At up to 3,030 rpm this shaft carries the rotor, gear input and brake of a robot joint round an 18 mm cable tube; it sees at most 2.2 N m and warms by 40 °C. Counted from the rear face of the front ball bearing, rearward positive, the gear's cam (bore 24 mm, with a flat 11.5 mm off the axis that ends at -28 mm) lies from -34 to -26 mm with a V-ring ahead of it to -38.7 mm, the 25 x 37 x 7 bearings from -7 to 0 and 32 to 39 mm, the rotor (bore 28 mm) from 4.5 to 27.5 mm, a brake star (bore 25.3 mm) on a 23.5 x 1 O-ring at 42.75 mm, a 25 x 1.2 circlip holding 380 N from 45.3 mm, and an encoder wheel with a 25.05 mm bore against the end at 49.6 mm. We need 9,000 a year.

The cable tube sets the bore: 19.5 mm leaves 0.75 mm all round. That leaves a wall of 2.75 mm under the bearings and 1.75 mm at the cam's flat. Torque stresses the 24 mm section by less than 2 MPa, so strength does not choose the material.

Warmth does. A 25 mm aluminium shaft would grow 25 × 11e-6 × 40 = 0.011 mm more than the bearings' steel rings, and double their 0.01 mm press fit. The shaft is therefore 42CrMo4, turned from bar, with ground bearing seats.

A 30 mm collar stops the rotor. Shoulders of 28 mm bear on the bearings' inner rings only. The cam butts against the step from 24 to 25 mm. Two grooves 1.3 mm wide take the O-ring and the circlip; the O-ring's is 0.65 mm deep, so its 1 mm cord is squeezed to 0.8 mm in the star's bore.

The model, in build123d:

```python
"""Large motor shaft. z runs rearward along the axis; the rear face of the front ball bearing lies at z = -20.35."""

import math
from types import SimpleNamespace as Sizes
from build123d import *

WRIST_STEP = 94.65  # axis 4 to axis 6
SHOULDER_STEP = 135.85  # upper arm beside axis 1
LARGE = Sizes(
    name="Large",
    seam=58, barrel=59, out=65.35, port=SHOULDER_STEP - 65.35, mouth=-59,  # radii; output face, port face, open end
    rim=41.5, slope=18,  # the slanted face under the cap
    crotch=0.6, brow=2, flare=26,  # how far the port's blend runs onto the barrel: below, above, at the sides
    dome=[(58.8, 24.2, 62.4), (57, 44, 66.5), (54.5, 57, 68), (54, 57, 68.5), (32, 62.5, 67.5), (6, 65.2, 66)],  # radius, height at the back, at the port
    posts={45: 14, 135: 8, 225: 8, 315: 14}, post_r=49,  # cap screws: angle and length of the standoff under each
    stands=(33, 123, 213, 303),  # the plate has standoffs of its own, and stays put when the board is changed
    bolt=4, bolts=12, bolt_r=51, lip=2.5,  # coupling
    bolt_len=10, bolt_thread=9, pilot=46.5, hub=5, twist=10, keyhole=8.5, key_len=12,  # keyholes and pilot
    wall=4.4, bulkhead=6, window=(18, -10, 34),  # casting; cable window: width, from, to
    gear_size=25, gear_r=55, gear_len=34, ring_len=24, spline_r=42.5, flex_r=31.5,  # hat-type strain wave unit
    fixes=12, fix_r=51, fix_len=30, outs=16, out_r=38.5, out_len=12, oring=(67, 1.5),  # its screws and seal
    stator_r=38, gap_r=22, stack=22, turns=4, kt=0.135, amps=(11, 16),  # frameless motor: N m/A; steady and peak current
    bearing=(25, 37, 7), shoulder_r=14, shaft_bore=19.5, tube=(18, 15), tube_bearing=(17, 23, 4),
    clutch=(25.5, 32, 380), star=(17, 7), circlip=(23.9, 1.2, 3, 4.4),  # bore, outside, newtons; radius and width of an arm's root; groove, thickness, back, lug
    v_ring=("V-25A", 4, 4.7, 6),  # type, section, width of the body, fitted width
    solenoid_r=32, star_arms=6, wheel_r=22, magnet_r=14, board_r=53,  # brake, encoders, board
    motor_at=165, brake_at=245, wheel_at=200, magnet_at=335, pad=(32, 115, 18, 26),  # angles; gap pad: radius, angle, size
    sockets=dict(J1=(0, -29, 90), J2=(25, 16, 326), J3=(0, 14, 90), J4=(36, -6, 0), J6=(-22, -15, 245)), motor_r=32, reader_r=42, bulk=[(8, 34), (22, -30)],  # x, y, facing
    grams=dict(gear=1310, stator=560, rotor=140), rated=108, peak=150,  # N m: the gear's average limit, and the joint's most
)
SMALL = Sizes(
    name="Small",
    seam=37.5, barrel=38, out=47, port=WRIST_STEP - 47, mouth=-41.5,
    rim=23.5, slope=22,
    crotch=3, brow=0.8, flare=17,
    dome=[(37.9, 10, 40.6), (36.2, 38, 46), (34.5, 56, 51), (36, 53, 53.5), (23, 55.4, 55.4), (6, 55.5, 55.5)],
    posts={60: 12, 180: 12, 300: 12}, post_r=29,
    stands=(45, 165, 285),
    bolt=3, bolts=10, bolt_r=32.25, lip=2,
    bolt_len=8, bolt_thread=7.5, pilot=29, hub=4, twist=12, keyhole=6.5, key_len=10,
    wall=3.6, bulkhead=5, window=(14, -8, 22),
    gear_size=14, gear_r=35, gear_len=23.5, ring_len=15.5, spline_r=25, flex_r=18,
    fixes=8, fix_r=32, fix_len=20, outs=8, out_r=22, out_len=10, oring=(38, 0.8),
    stator_r=25, gap_r=15, stack=10, turns=3.5, kt=0.09, amps=(1.8, 4.5),
    bearing=(17, 26, 5), shoulder_r=9.5, shaft_bore=13.2, tube=(12.5, 10), tube_bearing=(12, 18, 4),
    clutch=(17.5, 23, 80), star=(12.5, 4.5), circlip=(16.2, 1, 2.3, 3.8),
    v_ring=("V-16A", 3, 3.4, 4.5),
    solenoid_r=20.5, star_arms=5, wheel_r=15, magnet_r=10.5, board_r=33,
    motor_at=132, brake_at=243, wheel_at=210, magnet_at=330, pad=(19, 172, 10, 14),
    sockets=dict(J1=(4, -23.5, 100), J2=(8.5, 16.5, 322), J3=(-1, 12.5, 90), J4=(18, -1.5, 0), J6=(-8, -6.5, 220)), motor_r=19, reader_r=23.5, bulk=[(-1, 24)],
    grams=dict(gear=410, stator=120, rotor=32), rated=11, peak=28,
)
STAR_Z = 1
STAR_T = 1.5
CLUTCH_H = 1.8
CIRCLIP_Z = STAR_Z + STAR_T + CLUTCH_H
FRICTION_CORD, GROOVE_W, GROOVE_DEPTH = 1, 1.3, 0.65
SHAFT_END = 8.6
PLATE_Z = 12
PLATE_H = 8
BEARING_PRESS = 0.01
SHIELD_H = 9
ROD_OFFSET = 2.5
SLIDE_T, SLIDE_PLAY, BAND_T, BAND_REBATE = 0.8, 1, 1.2, 0.4
for j in (LARGE, SMALL):
    j.gear = j.hub - j.out  # face of the circular spline
    j.seat = j.gear + j.gear_len  # underside of the bulkhead
    j.floor = j.seat + j.bulkhead
    j.iron = j.floor + 1 + j.turns  # underside of the stator's stack
    j.plug = j.iron + j.stack + j.turns + 1  # underside of the motor shield
    j.top = j.plug + SHIELD_H
    j.sleeve = j.plug + j.bearing[2] - 2
    j.plate = j.top + PLATE_Z
    j.board = j.plate + PLATE_H
    j.spline_len = j.gear_len - j.ring_len + 2
    j.band_z = j.lip - BAND_REBATE
    j.band_h = j.out + j.mouth - j.band_z
    j.slide_h = j.band_h - SLIDE_PLAY
    j.slide_r = j.seam - BAND_T - SLIDE_T
    j.journal = j.bearing[0] / 2
    j.boss_r = j.tube_bearing[0] / 2 + 3  # round the cable tube's foot
    j.lip_r = j.bearing[1] / 2 - 1.5
    j.pin_r = j.solenoid_r - ROD_OFFSET
    j.groove = j.top + STAR_Z + STAR_T / 2  # an O-ring centres the brake star
    j.friction_ring = (j.bearing[0] - 1.5, FRICTION_CORD)
    j.notch_r = j.board_r - 5.5
    j.grommet_r = j.board_r - 3
DOWN = (Align.CENTER, Align.CENTER, Align.MAX)


def sin(a):
    return math.sin(math.radians(a))


def cos(a):
    return math.cos(math.radians(a))


def polar(r, a, aside=0):
    return (r * cos(a) - aside * sin(a), r * sin(a) + aside * cos(a))


for j in (LARGE, SMALL):
    j.sockets |= {ref: (*polar(r, a), a) for ref, r, a in (("J5", j.motor_r, j.motor_at), ("J7", j.reader_r, j.wheel_at), ("J8", j.reader_r, j.magnet_at))}


def chamfered(profile):
    """The corners of a half section of (radius, z) or (radius, z, chamfer)."""
    corners = []
    for k, p in enumerate(profile):
        if len(p) == 2:
            corners.append(p)
            continue
        for q in (profile[k - 1], profile[(k + 1) % len(profile)]):
            f = p[2] / math.dist(p[:2], q[:2])
            corners.append((p[0] + (q[0] - p[0]) * f, p[1] + (q[1] - p[1]) * f))
    return corners


def section(profile):
    with BuildSketch(Plane.XZ) as half:
        with BuildLine():
            Polyline(*chamfered(profile), close=True)
        make_face()
    return half.sketch


def annulus(inner, outer, z0, z1):
    return [(inner, z0), (outer, z0), (outer, z1), (inner, z1)]


def shaft_profile(j, stock=0):
    """stock: what the lathe leaves on the journals for grinding."""
    bore, seat, cam = j.shaft_bore / 2, j.journal + BEARING_PRESS / 2 + stock, j.journal - 0.5
    start, step, end = j.gear + 1, j.gear + j.spline_len + 2, j.top + SHAFT_END
    return [(bore, start), (cam, start, 0.3), (cam, step), (seat, step, 0.2), (seat, j.floor), (j.shoulder_r, j.floor), (j.shoulder_r, j.floor + 1), (j.shoulder_r + 1, j.floor + 1),
            (j.shoulder_r + 1, j.iron - 0.5), (j.shoulder_r, j.iron - 0.5), (j.shoulder_r, j.plug, 0.3), (seat, j.plug), (seat, end, 0.3), (bore, end)]


def shaft_flat(j):
    """The flat that drives the wave generator: its distance from the axis, and where it ends."""
    return j.journal - 1, j.gear + j.spline_len + 1


def shaft_grooves(j):
    """Radius of the root, lower edge and width."""
    return {"friction ring": (j.journal - GROOVE_DEPTH, j.groove - GROOVE_W / 2, GROOVE_W), "circlip": (j.circlip[0] / 2, j.top + CIRCLIP_Z - 0.1, j.circlip[1] + 0.1)}


j = LARGE

across, end = shaft_flat(j)
with BuildPart() as part:
    revolve(section(shaft_profile(j)), Axis.Z)
    with Locations((across + 2, 0, end)):
        Box(4, 20, 30, align=DOWN, mode=Mode.SUBTRACT)
    for root, z, width in shaft_grooves(j).values():
        revolve(section(annulus(root, j.journal + 1, z, z + width)), Axis.Z, mode=Mode.SUBTRACT)

result = part.part
```
